Each robot has two joints with a fixed cable tube inside a spinning shaft, and the tube's free end needs a holder on the back of the encoder. That makes 600 a year.

Take the encoder's rear face as zero, positive away from it. The encoder offers a 62 mm recess, 2.3 deep, and holes for three M3 screws on an 81 mm circle. Its spinning hub, 54 mm across, stands out to 6. Its plug also stands out to 6 and begins 44.5 mm from the axis.

The tube is 39.95 mm across; its straight part ends at 12 and its tapered tip at 16. It runs in a bought bush, 40.15 × 44 × 5 mm. Behind it comes a rubber grommet for a 38 mm hole, 3 mm deep, with a 44 mm lip.

The tube turns slowly in the bush, and the cables push sideways with up to 50 N.

The job is to centre a bush on the encoder's axis and keep a spinning hub away from cables. All of that is round, so it is turned in one piece from 6061-T6 and drilled; 50 N needs no stronger material.

A 61.97 mm spigot, 2 mm high, centres it in the encoder's recess. The flange is 88 mm across and 12 thick: wide enough for the screw heads on the 81 mm circle, and 0.5 mm clear of the plug.

Inside, a 56 mm room, 9 deep from the spigot's end, reaches to 7 and leaves 1 mm round the hub and 1 mm behind it. The bush is pressed into a 44 mm seat from 7 to 12, so it sits wholly on the tube's straight part. A 41 mm passage behind it takes the tapered tip.

A neck, 52 mm across, runs on to 19.5. Its last 3 mm narrow to 38 mm for the grommet, whose lip covers the edge where the cables leave.

CAD program (build123d, mm):

```python
"""Sleeve guide. Centres the free end of the harness sleeve in the turning rotor shaft.

z = 0 is the encoder's rear face. The neck points to -z, so the brief's 12 is z = -12 here.
"""

from math import cos, hypot, radians, sin
from typing import NamedTuple
from build123d import *

DOWN = (0, 0, -1)
CUT = Mode.SUBTRACT
CLEAR = {3: 3.4, 4: 4.5, 5: 5.5, 6: 6.6, 8: 9, 12: 14}
SINK = {3: 6.5, 4: 8, 5: 10, 6: 11, 8: 15}
PLAY = 0.03
LEAD_IN = 0.5


class Holes(NamedTuple):
    """Like holes: their mouths, the way those face, and their sizes. A pitch makes them tapped."""
    at: list
    way: tuple
    d: float
    depth: float
    through: bool = True
    pitch: float = 0
    sink: tuple = (0, 0)
    reamed: bool = False


def clear(m, at, way, depth, sunk=0):
    return Holes(at, way, CLEAR[m], depth, sink=(SINK[m], sunk) if sunk else (0, 0))


def polar(r, angle, x=0, y=0):
    return x + r * cos(radians(angle)), y + r * sin(radians(angle))


def ring(pcd, count, start=0, x=0, y=0):
    return [polar(pcd / 2, start + 360 * k / count, x, y) for k in range(count)]


def level(points, z):
    return [(x, y, z) for x, y in points]


BRAKE_PCD = 81
DISC_HUB = 54
PILOT_D, PILOT_H = 62, 2  # centres the guide in the encoder
SLEEVE_D = 40
SPIGOT_R = (PILOT_D - PLAY) / 2
GUIDE_D, GUIDE_T, GUIDE_H, GUIDE_BUSH = 88, 12, 19.5, (SLEEVE_D + 0.15, 44, 5)
GROMMET = (36, 38, 3)
GUIDE_HOLES = clear(3, level(ring(BRAKE_PCD, 3, 60), -GUIDE_T), DOWN, GUIDE_T)


def chamfered(profile):
    """A profile's corners; one with a third number is chamfered by that much."""
    points = []
    for before, (r, z, *size), after in zip(profile[-1:] + profile, profile, profile[1:] + profile):
        for other in (before, after) if size else ():
            far = hypot(other[0] - r, other[1] - z)
            if size[0] < far:
                points.append((r + (other[0] - r) * size[0] / far, z + (other[1] - z) * size[0] / far))
        points += [] if size else [(r, z)]
    return points


def polygon(points, plane=Plane.XY):
    face = Face(Wire.make_polygon(points))
    return plane * (face if face.normal_at().Z > 0 else -face)


def turn(profile, mode=Mode.ADD, at=Pos()):
    """Revolves a profile of (radius, z) about the z axis of at."""
    revolve(at * polygon(chamfered(profile), Plane.XZ), Axis.Z.located(at), mode=mode)


def mouths(holes, lift=0):
    return [Location(Plane(p, z_dir=holes.way)) * Pos(0, 0, lift) for p in holes.at]


def tap_drill(holes):
    return round(holes.d - holes.pitch + 0.001, 1)


def drill(*groups):
    for h in groups:
        steps = [h.sink] * bool(h.sink[0]) + [(h.d, h.depth)]
        if not h.through and (h.pitch or h.reamed):
            steps.append((tap_drill(h), h.depth + 3 * h.pitch) if h.pitch else (h.d - 0.2, h.depth + 1))
        for d, depth in steps:
            extrude([place * Face(Wire.make_circle(d / 2)) for place in mouths(h)], -depth, mode=CUT)


GUIDE_FLOOR, GUIDE_NECK, GUIDE_ROOM, GUIDE_WAY = GUIDE_BUSH[2] - GUIDE_T, GROMMET[2] - GUIDE_H, DISC_HUB / 2 + 1, SLEEVE_D / 2 + 0.5
GUIDE_PROFILE = [(GROMMET[1] / 2, -GUIDE_H, LEAD_IN), (26, -GUIDE_H, LEAD_IN), (26, -GUIDE_T), (GUIDE_D / 2, -GUIDE_T, LEAD_IN), (GUIDE_D / 2, 0, LEAD_IN), (SPIGOT_R, 0), (SPIGOT_R, PILOT_H, 0.3),
                 (GUIDE_ROOM, PILOT_H), (GUIDE_ROOM, GUIDE_FLOOR), (GUIDE_BUSH[1] / 2, GUIDE_FLOOR, LEAD_IN), (GUIDE_BUSH[1] / 2, -GUIDE_T), (GUIDE_WAY, -GUIDE_T), (GUIDE_WAY, GUIDE_NECK), (GROMMET[1] / 2, GUIDE_NECK)]

with BuildPart() as guide:
    turn(GUIDE_PROFILE)
    drill(GUIDE_HOLES)

result = guide.part
```
